- Drives the long belt from a 200 W servo motor to a robot's elbow.
- All levels count outward from the motor's mounting face.
- Motor shaft: Ø11, shoulder at 5, end at 30, key 4 mm wide from 6 to 28, M4 thread in the end.
- Belt: HTD 5M, 560 mm long, 10 mm wide, running from 19.5 to 29.5.
- The driven pulley has 18 teeth. The reduction must lie between 1.1 and 1.15.
- Motor's peak torque 1.9 N·m, top speed 5,680 rpm, both directions.
- The belt must not climb off at either side.
- Dry room under a closed cover; 400 pieces a year.

The ratio leaves one tooth count: 18 / 16 = 1.125. Sixteen teeth make a small pulley, so I check the metal over the keyway first. The groove roots lie at a radius of 10.0 mm and the keyway's corners at 7.6 mm, which leaves 2.4 mm.

At peak the belt pulls 1.9 / 0.01273 = 149 N. That is light work for 6061-T6, turned and toothed on the mill.

A Ø20 hub rests on the shaft's shoulder and carries the teeth out to the belt. A Ø30 flange, 1.5 mm thick, guides the belt on the motor side. The toothed band is 12 mm wide and ends 0.5 mm past the shaft. A larger disc under the end screw can then clamp the pulley and guide the belt's other edge.

The model, in FreeCAD:

```python
"""Elbow motor pulley. The motor's mounting face lies at z = 71, and z points outward."""

import math
import FreeCAD as App
import Part
from FreeCAD import Vector

TEETH, PITCH, BORE = 16, 5, 11
HUB = (76, (20, 88), (30, 89.5))  # start, then steps (diameter, up to)
MAIN_BAND = (89.5, 101.5)
KEYWAY = (4, 7.3)  # DIN 6885: width, depth from the axis
ROOT, DEPTH, PITCH_LINE, CORNER = 1.6, 2.15, 0.57, 0.5  # HTD 5M: groove radius and depth, pitch line over the tips, tip radius
EDGE = 0.3


def polar(r, angle, about=(0, 0)):
    return about[0] + r * math.cos(math.radians(angle)), about[1] + r * math.sin(math.radians(angle))


def turn(outside, inside):
    """A turned piece from the corners (radius, z) of its outside and its bore."""
    corners = [Vector(r, 0, z) for r, z in outside + inside[::-1]]
    profile = Part.Face(Part.makePolygon(corners + corners[:1]))
    return profile.revolve(Vector(0, 0, 0), Vector(0, 0, 1), 360)


def groove_outline(tip, z):
    """One groove: a round root, flared flanks and rounded tips, closed in the air outside the pulley."""
    aside = ROOT + CORNER + 0.05
    centre = (math.sqrt((tip - CORNER) ** 2 - aside ** 2), aside)
    root_centre = (tip - DEPTH + ROOT, 0)

    # The flank touches the root circle and the tip's rounding
    du, dv = centre[0] - root_centre[0], centre[1] - root_centre[1]
    flank = math.degrees(math.atan2(dv, du) + math.acos((ROOT + CORNER) / math.hypot(du, dv)))
    root_end = polar(ROOT, flank, root_centre)
    corner_start = polar(CORNER, flank - 180, centre)
    corner_middle = polar(CORNER, (flank - 180 - 10) / 2, centre)
    corner_end = polar(CORNER, -10, centre)
    mouth = polar(0.3, 80, corner_end)
    outer = (tip + 1, mouth[1])

    def upper(p):
        return Vector(p[0], p[1], z)

    def lower(p):
        return Vector(p[0], -p[1], z)

    return Part.Wire([
        Part.Arc(upper(root_end), Vector(tip - DEPTH, 0, z), lower(root_end)).toShape(),
        Part.LineSegment(lower(root_end), lower(corner_start)).toShape(),
        Part.Arc(lower(corner_start), lower(corner_middle), lower(corner_end)).toShape(),
        Part.LineSegment(lower(corner_end), lower(mouth)).toShape(),
        Part.LineSegment(lower(mouth), lower(outer)).toShape(),
        Part.LineSegment(lower(outer), upper(outer)).toShape(),
        Part.LineSegment(upper(outer), upper(mouth)).toShape(),
        Part.LineSegment(upper(mouth), upper(corner_end)).toShape(),
        Part.Arc(upper(corner_end), upper(corner_middle), upper(corner_start)).toShape(),
        Part.LineSegment(upper(corner_start), upper(root_end)).toShape(),
    ])


tip_radius = round(TEETH * PITCH / math.tau - PITCH_LINE, 2)
start, (hub_d, hub_end), (flange_d, flange_end) = HUB
low, high = MAIN_BAND
hub_r, flange_r, bore_r = hub_d / 2, flange_d / 2, BORE / 2

outside = [
    (hub_r - EDGE, start), (hub_r, start + EDGE), (hub_r, hub_end),
    (flange_r - EDGE, hub_end), (flange_r, hub_end + EDGE),
    (flange_r, flange_end - EDGE), (flange_r - EDGE, flange_end),
    (tip_radius, flange_end), (tip_radius, high - EDGE), (tip_radius - EDGE, high),
]
inside = [(bore_r + EDGE, start), (bore_r, start + EDGE), (bore_r, high - EDGE), (bore_r + EDGE, high)]
piece = turn(outside, inside)

groove = Part.Face(groove_outline(tip_radius, low)).extrude(Vector(0, 0, high - low))
grooves = [groove.rotated(Vector(0, 0, 0), Vector(0, 0, 1), 360 / TEETH * k) for k in range(TEETH)]
piece = piece.cut(grooves)

width, depth = KEYWAY
piece = piece.cut(Part.makeBox(depth, width, high - start, Vector(0, -width / 2, start)))

result = piece.removeSplitter()
Part.show(result)
```
